Under the flat base plate of a racing quadcopter hangs a battery with a 35 x 75 mm face, pulled up by a strap. We need something between the two that stops the pack from sliding and keeps it off the screw heads.

The heads project 1.65 mm. From the plate's centre, with y toward the tail, the M3 heads (5.7 mm across) are at (±15.0, ±34.8), (±22.0, ±40.9), (±15.25, -5.45) and (±15.25, 25.05) mm. Some buyers add M2 screws at (±10, -0.2) and (±10, 19.8). A hex key must reach every head with the pack off. The plate is 38 mm wide at its waist.

Expect wet grass and hard landings. Leave at least 1 mm between heads and pack. Quantity: 3,000 a year.

Grip and clearance both point to a sheet of rubber. EPDM stands up to weather, and with an adhesive back it needs no fastener. At 3 mm thick it holds the pack 3 - 1.65 = 1.35 mm off the heads, before the strap squeezes it.

The outline is 32 x 72 mm, slightly inside the battery's face, so no edge sticks out to be peeled. The corners are cut away round the inner arm bolts, and the outer ones lie clear of the pad. Side notches leave at least 4 mm from each M3 axis and 2.5 mm from each M2 axis to the rubber, enough for head and key.

A 7 x 48 mm window in the middle saves weight and still leaves 4 mm of rubber beside the M2 notches. Everything is one flat outline with 1.5 mm corners outside and 3 mm in the window, so a steel-rule die cuts it in one stroke.

The part in build123d (millimetres):

```python
"""Battery pad. Notched round the screw heads, those of a 20 x 20 stack too, so that a key reaches each of them."""

import math
from build123d import *

DIAGONAL = 212
DIAGONAL_ANGLE = 40.1  # of a motor's diagonal from the long axis
ARM_ANGLE = 49  # of an arm from the long axis
OVERHANG = 61.3  # motor axis to outer bolt
BOLT_PITCH = 9.3


def on_arm(inward, across=0.0):
    """A point of the rear left arm, so far inward from its motor axis and so far toward the tail side."""
    d, a = math.radians(DIAGONAL_ANGLE), math.radians(ARM_ANGLE)
    return (DIAGONAL / 2 * math.sin(d) - inward * math.sin(a) - across * math.cos(a),
            DIAGONAL / 2 * math.cos(d) - inward * math.cos(a) + across * math.sin(a))


INNER_X, INNER_Y = on_arm(OVERHANG + BOLT_PITCH)
STACK = 30.5  # flight controller pattern 30.5 x 30.5, M3
STACK_Y = 9.8
SMALL_STACK = 20  # flight controller pattern 20 x 20, M2
PAD_T = 3  # keeps the pack 1.35 clear of the screw heads
PAD_W, PAD_L = 32, 72  # for a 35 x 75 pack
PAD_HEAD_ROOM = 8
PAD_M2_HEAD_ROOM = 5
PAD_WINDOW = (7, 48, 3)  # width, length, corner radius
PAD_CORNER_R = 1.5

with BuildPart() as pad:
    with BuildSketch() as outline:
        Rectangle(PAD_W, PAD_L)
        for front, back in ((-PAD_L, -INNER_Y), (STACK_Y - STACK / 2,) * 2, (STACK_Y + STACK / 2, PAD_L)):
            with GridLocations(2 * INNER_X + PAD_HEAD_ROOM, 0, 2, 1), Locations((0, (front + back) / 2)):
                Rectangle(2 * PAD_HEAD_ROOM, back - front + PAD_HEAD_ROOM, mode=Mode.SUBTRACT)
        with Locations((0, STACK_Y)), GridLocations(SMALL_STACK - PAD_M2_HEAD_ROOM + PAD_W, SMALL_STACK, 2, 2):
            Rectangle(PAD_W, PAD_M2_HEAD_ROOM, mode=Mode.SUBTRACT)
        fillet(outline.vertices(), PAD_CORNER_R)
        RectangleRounded(*PAD_WINDOW, mode=Mode.SUBTRACT)
    extrude(amount=PAD_T)

result = pad.part
```
